Light from an LED on a server's backplane has to reach a symbol on the front of a drive tray, without any wiring. Measure x from the drive's centreline, y rearward from 3 mm ahead of the drive, z from the bay floor. The LED shines forward from about y = 151 at x = -52.5, z = 16. The symbol's rear face is at y = -18.8, centred on x = -48.6, z = 8.2. On the way lies a 0.8 mm steel side wall with its inner face at x = -53.5 and a ledge that slopes up toward it at 30° and runs into it through a 0.8 mm bend, which ends at z = 13.7; it has 1.8 mm holes, countersunk outside, at y = 39, 84 and 129, z = 16. The drive's side is at x = -50.8. A label, glued to the wall below the ledge, reaches up to z = 18.5 between y = 73.5 and 86.5, with its glued side at x = -51.5. Another light's path runs 3 mm higher. Near y = 0 the gap beside the wall is 2.2 mm wide, and the opening behind the symbol is 2.4 x 2.8 mm. Production is 200,000 a year.

Clear polycarbonate, moulded in a polished cavity, carries the light by total reflection. The section is 2 mm wide, to pass the 2.2 mm gap, and 2.4 mm high, which leaves 0.6 mm to the path above.

The pipe runs straight along the wall, then shifts 3.9 mm inward and drops 7.8 mm to the symbol. All bends have a 10 mm radius. For a ray along the axis the tightest case is the drop: 8.8 / 11.2 = 0.79, above the 0.63 that polycarbonate needs to reflect fully. The tip ends 0.4 mm behind the symbol.

The label lies on the pipe's inner face. Glue there raises the 0.63 to about 1.47 / 1.585 = 0.93, so rays more than 22° off that face leak out. Before the tray is made, the label must be changed to have no glue above z = 14.

Three pegs pass through the wall and are staked flush into the countersinks, so nothing stands out toward the bay. A short foot near the rear reaches down to the top of the ledge's bend, but touches it only with its outer edge, where the bend is almost upright, so it bears next to nothing. The pegs hold the end that must face the LED: it stands out 21 mm past the last of them and weighs 0.1 g.

The part in OpenSCAD (millimetres):

```openscad
// Activity light pipe.

$fn = 96;

MID = 13.6; // middle of the tray's front above the bay floor
SHEET = 0.8;
CORNER = 0.5;
DRIVE_ROOM = 102;
SEAT_H = 0.5;
INSIDE = DRIVE_ROOM / 2 + SEAT_H; // from the centreline to the side wall below its ledge
RAIL_END = 150;
STEP = 2;
RIVET_D = 1.6;
RIVET_SINK = 2.8;
FACE = -20;
STATUS_T = 1.2;
PIPE_W = STEP;
PIPE_H = 2.4;
PIPE_Z = 19;
PIPE_PITCH = 3;
PIPE_BEND_R = 10;
PIPE_X = -INSIDE - PIPE_W / 2;
LAMP_X = -48.6;
LAMP_Z = PIPE_Z - MID;
LAMP_Y = FACE + STATUS_T + 0.4;
PIPE_PLAN = [[PIPE_X, RAIL_END], [PIPE_X, -2.5], [LAMP_X, -8.5], [LAMP_X, LAMP_Y]];
PIPE_FOOT = [126.5, 131.5, 13.7]; // the foot's ends along y and its underside, at the top of the ledge's bend
ACTIVITY_PEGS = [for (k = [0:2]) [129 - 45 * k, PIPE_Z - PIPE_PITCH]];
EPS = 0.01;

function unit(v) = v / norm(v);
function left(direction) = unit([-direction.y, direction.x]);
function reversed(points) = [for (i = [len(points) - 1:-1:0]) points[i]];

// The rounded bend at q, shifted to the left of the centre line by half the width.
function bend(p, q, r, width, radius) =
    let (
        u = unit(q - p),
        v = unit(r - q),
        heading = atan2(u.y, u.x),
        turn = atan2(cross(u, v), u * v),
        centre = q + unit(v - u) * radius / cos(turn / 2),
        reach = width / 2 - sign(turn) * radius,
        steps = ceil($fn * abs(turn) / 360)
    )
    [for (k = [0:steps])
        let (a = heading + turn * k / steps)
        centre + reach * [-sin(a), cos(a)]];

// The left side of a strip, from the start of its centre line to the end.
function strip_side(path, width, radius) =
    let (n = len(path) - 1)
    [
        path[0] + left(path[1] - path[0]) * width / 2,
        for (i = [1:n - 1]) each bend(path[i - 1], path[i], path[i + 1], width, radius),
        path[n] + left(path[n] - path[n - 1]) * width / 2
    ];

// A strip of even width along a centre line with rounded bends.
module band(points, width, radius) {
    // up one side of the strip, then back along the other
    polygon(concat(
        strip_side(points, width, radius),
        strip_side(reversed(points), width, radius)
    ));
}

// A peg along -x, as staked flush into its countersink.
module peg(length) {
    neck = length - (RIVET_SINK - RIVET_D) / 2;
    rotate([0, -90, 0])
        rotate_extrude()
            polygon([
                [0, -EPS],
                [RIVET_D / 2, -EPS],
                [RIVET_D / 2, neck],
                [RIVET_SINK / 2, length],
                [0, length]
            ]);
}

module light_pipe(pegs) {
    intersection() {
        linear_extrude(2 * MID)
            band(PIPE_PLAN, PIPE_W, PIPE_BEND_R);
        // the side view, drawn in y and z
        rotate([90, 0, 90])
            linear_extrude(4 * INSIDE, center = true)
                children();
    }
    for (p = pegs)
        translate([PIPE_X - PIPE_W / 2, p[0], p[1]])
            peg(SHEET);
}

high = PIPE_Z - PIPE_PITCH;
low = MID - LAMP_Z;
y0 = PIPE_FOOT[0];
y1 = PIPE_FOOT[1];
z0 = PIPE_FOOT[2];

module foot() {
    offset(r = CORNER)
        offset(delta = -CORNER)
            translate([y0, z0])
                square([y1 - y0, high - z0]);
}

module side() {
    band([[RAIL_END, high], [-4.5, high], [-12.5, low], [LAMP_Y, low]], PIPE_H, PIPE_BEND_R);
    foot();
}

light_pipe(ACTIVITY_PEGS) side();
```
